A steel piston with an 11.7 mm rim must not touch its 12 mm bore, which is aluminium with a thin nickel layer. The ring that carries it shares a groove, 9.35 mm across at the bottom and 3.1 mm wide, with an O-ring of 1.5 mm cord that needs about 1.7 mm of that width, and it has to go on over the rim. It slides 4.2 mm each way at 100 mm/s in grease, under as much as 95 N sideways when one jaw of the gripper meets the part first, and 1,000 are used yearly.

Acetal slides well on nickel, needs little grease and is harmless to a thin plating. At this size and number the ring is turned and bored from rod, parted off and slit, with no mould.

The bore matches the groove's bottom at 9.35 mm, so the load goes straight through to the piston. The outside is 11.95 mm. That leaves 0.025 mm all round, well inside the rim's 0.15 mm, so the plastic always touches first.

A width of 1.2 mm leaves 1.9 mm for the O-ring. At 95 N the pressure is 95 / (12 × 1.2) = 6.6 MPa, which acetal bears at this speed. The 0.5 mm slit lets the ring spring open over the rim, and also lets air past, so sealing is left to the O-ring.

CAD program (OpenSCAD, mm):

```openscad
// Wear ring. Slit, so that it springs over the piston's rim.

$fn = 96;

bore_d = 12;
piston_groove_d = 9.35;

// behind the O-ring, in the same groove
wear_ring_w = 1.2;
wear_ring_play = 0.05;
wear_ring_slit = 0.5;

module band() {
    linear_extrude(wear_ring_w)
        difference() {
            circle(d = bore_d - wear_ring_play);
            circle(d = piston_groove_d);
            translate([0, -wear_ring_slit / 2])
                square([bore_d, wear_ring_slit]);
        }
}

band();
```
